This plate closes the hub of an eight-armed drone from above. Datum: hub centre, x and y level; arms lie at 22.5° + n × 45°.

- Eight arm brackets below, each 35 mm wide and reaching from radius 135 to 179. Their M3 threads are at radii 142 and 172, 14.25 either side of the arm's line. Each bracket pushes 300 N radially.
- Other M3 screws: (±75, ±75), (±79, ±14.25), (±128, ±14.25), (±64, ±52), (±22, −143).
- Seven upright wall panels 2 mm thick, centred 149 mm out at every 45° from +x except towards −y. Each has two tabs, 12 long, centred 24 either side of its middle, standing 2 mm up.
- Arm plugs below reach radius 71 and must be unplugged from above.
- Live 22 V leads run underneath; a chafed one must not short.
- Low mass matters. Thirty a year.

The leads call for an insulator and the craft for low mass, so I rout the plate from 2 mm phenolic laminate, about half as dense as aluminium. Thirty a year need no tool.

Each bracket's 300 N is shared by four screws: 75 / (3 × 2) = 12.5 MPa on the hole walls. The tabs stand 2 mm, so they end flush.

The outline follows the loads. A lobe 37 mm wide runs to radius 178 over each bracket and leaves 4.3 mm outside the outer screw holes. Between lobes the edge comes in to 156 mm, which keeps nearly 6 mm of laminate outside the tab slots. Corners have a 4 mm radius, which a router cutter can follow.

Slots are 2.3 mm wide, with a 12 mm straight length between round ends, so square tabs drop in. A 144 mm hatch clears the plugs by 1 mm all round and still leaves 6.6 mm to the nearest screw hole.

The model, in build123d:

```python
"""Top plate."""

from build123d import *

CLEAR = {2: 2.2, 2.5: 2.9, 3: 3.4, 4: 4.5}
ARM_COUNT, FIRST_ARM = 8, 22.5
HUB_Z = 479
PLATE_T = 2
FLOOR_Z = HUB_Z + PLATE_T
PLATE_FLAT, PLATE_SIDE, PLATE_CORNER = 156, 38, 4  # between the arms: distance from the middle, half length
TOP_LOBE = 178
LOBE_W = 37
HATCH_D = 144  # way to the arms' plugs
RING_SCREWS = [(sx * 75, sy * 75) for sx in (1, -1) for sy in (1, -1)]
FAIRING_R = 149
TAB_L = 12
TAB_X = 24
TAB_PLAY = 0.3
PIVOT_R = 183
PIVOT_Z = 493
BRACKET_W = 35
FORK_W = 22
CHEEK_Y = (BRACKET_W + FORK_W) / 4
TOP_SCREWS = [(x, s * CHEEK_Y) for x in (-11, -41) for s in (1, -1)]
RETRACT_SCREW_X = (79, 128)
PANEL_Y = -150
PANEL_TOP_X = 22
PANEL_BOSS_Y = 7
DAMPERS = [(sx * 64, sy * 52) for sx in (1, -1) for sy in (1, -1)]


def spot(frame, *point):
    return (frame * Pos(*point)).position


def rounded(points, radius):
    with BuildSketch() as shape:
        Polygon(*points, align=None)
        fillet(shape.vertices(), radius)
    return shape.sketch


SPOKES = [Rot(0, 0, FIRST_ARM + i * 360 / ARM_COUNT) for i in range(ARM_COUNT)]
HINGES = [s * Pos(PIVOT_R, 0, PIVOT_Z) for s in SPOKES]
FAIRINGS = [Rot(0, 0, a) * Pos(0, FAIRING_R, FLOOR_Z) for a in range(0, 360, 45) if a != 180]
RETRACT_SCREWS = [(x, s * CHEEK_Y) for x in RETRACT_SCREW_X for s in (1, -1)]
RIB_SCREWS = [(s * x, s * y) for s in (1, -1) for x, y in RETRACT_SCREWS]


def hub_outline(lobe):
    """Eight flats with a lobe for each arm, slotted for the fairings' tabs."""
    corners = []
    for spoke in SPOKES:
        before, after = spoke * Rot(0, 0, -FIRST_ARM), spoke * Rot(0, 0, FIRST_ARM)
        corners += [spot(before, PLATE_FLAT, PLATE_SIDE), spot(spoke, lobe, -LOBE_W / 2), spot(spoke, lobe, LOBE_W / 2), spot(after, PLATE_FLAT, -PLATE_SIDE)]
    with BuildSketch() as outline:
        add(rounded(corners, PLATE_CORNER))
        with Locations(*[f * Pos(s * TAB_X, 0, -FLOOR_Z) for f in FAIRINGS for s in (1, -1)]):
            SlotCenterToCenter(TAB_L, PLATE_T + TAB_PLAY, mode=Mode.SUBTRACT)
    return outline.sketch


with BuildPart() as plate:
    extrude(hub_outline(TOP_LOBE), PLATE_T)
    Hole(HATCH_D / 2)
    with Locations(*[tuple(spot(h, *p))[:2] for h in HINGES for p in TOP_SCREWS], *RING_SCREWS, *RIB_SCREWS, *DAMPERS, *[(s * PANEL_TOP_X, PANEL_Y + PANEL_BOSS_Y) for s in (1, -1)]):
        Hole(CLEAR[3] / 2)

result = plate.part
```
